This floor in an ice cream kiosk carries a freezer, about 50 kg when full, and two sauce bottles above the machinery; 150 a year, in damp air. From the middle of the bay's front wall, x right and y rearward in mm, the bay is 817 wide and 527 deep. Level supports: cross rails at y -36 to 4 and 487 to 527, and two 40 mm beams centred on x -190 and 70. The freezer's M6 screws, driven from above, stand at x -150 and 30, y 45 and 303. Leads and a pipe pass in 24 mm grommets at (-370, 34), (370, 34), (-250, 49), (180, 59), (-240, 179), (130, 284) and (-298, 434). A lagged pipe, 21.5 thick, passes at (-258, 124) and an M16 drain at (-60, 139). A valve takes 4.2 tapping screws at (-215, 216) and (-215, 302). The bottles, 110 across and about 3 kg each when full, stand at (-350, 119) and (-350, 259).

The supports lie close to the load: each freezer screw is 20 mm from the side of a beam. Under the freezer the sheet therefore only has to bridge that short distance. The bottles stand farther out, 140 mm from the side of the left beam. Even if that beam alone held a strip 250 mm wide under them, their 59 N would bend it with 59 x 140 = 8260 N mm, which is 49 N/mm² in 2 mm sheet, where soft steel bears at least 140, and it would sink about 1.5 mm. So 2 mm steel is enough without folds.

The sheet stops 3.5 mm short of the bay's rear, 524 deep. It is 814 wide, which leaves 1.5 mm on each side: at the bay's full 817 mm there would be no room to lower it between the welded posts and side rails.

A flat blank with many holes suits the laser, which cuts them all in one setting with no tool to pay for at 150 a year. Pressed-in M6 nuts under the freezer's feet, in 8.7 mm holes, let one person drive the screws from above. The valve is light, so its screws cut their own thread in 3.2 mm holes. The lagged pipe gets 22 mm and the drain 17.

The sheet is stitch welded to rails and beams and then powder coated with them, so that the welds are covered. Powder does not reach into the laps between the stitches, which would rust in the damp; they need a bead of seam sealant after coating.

CAD program (CadQuery, mm):

```python
"""Shelf. y counts from the cabinet's front, so the bay's front wall lies at y = 641; the sheet's underside lies on z = 0."""

import cadquery as cq

WIDTH = 900
DEPTH = 1170
SHEET, PLATE = 1.5, 2
TUBE = 40
TUBE_R = 4
HALF = WIDTH / 2
POST_X = HALF - SHEET - TUBE / 2
INSIDE_X = POST_X - TUBE / 2
SHELF_X = INSIDE_X - 1.5  # room on each side to lower the sheet between posts and side rails
MID_POST_Y = 625
BULKHEAD_Y = MID_POST_Y + TUBE / 2 - TUBE_R - SHEET
GROMMET_D = 24
PILOT = 3.2  # for 4.2 tapping screws
FREEZER_X = -60
FREEZER_Y = 633
CYLINDER_L = 296
END_FLANGE = 40
FREEZER_BOLT_X = 90
FRONT_STAND_AT = 28
JACKET_BRANCH = (-198, -60, 80)
PAN_DRAIN_AT = (FREEZER_X, 780)
PAN_DRAIN_D = 16
COMPRESSOR_AT = (FREEZER_X + JACKET_BRANCH[0], 790)
COMPRESSOR_PORTS = ((0, 25), (0, -25))
CONDENSER_AT = (0, 1075)
DRIER_AT = (-298, 0)
COLD_VALVE_AT = (-215, 900)
COLD_VALVE_SCREWS = 86
CLINCH_M6 = 8.7


def shifted(at, points):
    return [(at[0] + x, at[1] + y) for x, y in points]


FREEZER_FEET = [(FREEZER_X + s * FREEZER_BOLT_X, FREEZER_Y + z) for z in (FRONT_STAND_AT + 25, CYLINDER_L + END_FLANGE - 25) for s in (-1, 1)]
SUCTION_AT = shifted(COMPRESSOR_AT, COMPRESSOR_PORTS)[1]
LIQUID_AT = shifted(CONDENSER_AT, [DRIER_AT])[0]
SHELF_GROMMETS = ((-250, 690), LIQUID_AT, (130, 925), (180, 700), (-240, 820), (-370, 675), (370, 675))  # pumps and sensors, liquid pipe, gearmotor, dispensers, refrigerant valve, rear door switches
COLD_VALVE_HOLES = [(0, s * COLD_VALVE_SCREWS / 2) for s in (-1, 1)]

front, back = BULKHEAD_Y + SHEET, DEPTH - 5

result = (
    cq.Workplane("XY")
    .moveTo(0, (front + back) / 2)
    .rect(2 * SHELF_X, back - front)
    .pushPoints(FREEZER_FEET)
    .circle(CLINCH_M6 / 2)
    .pushPoints(SHELF_GROMMETS)
    .circle(GROMMET_D / 2)
    .pushPoints(shifted(COLD_VALVE_AT, COLD_VALVE_HOLES))
    .circle(PILOT / 2)
    .pushPoints([SUCTION_AT])
    .circle(22 / 2)
    .pushPoints([PAN_DRAIN_AT])
    .circle((PAN_DRAIN_D + 1) / 2)
    .extrude(PLATE)
)
```
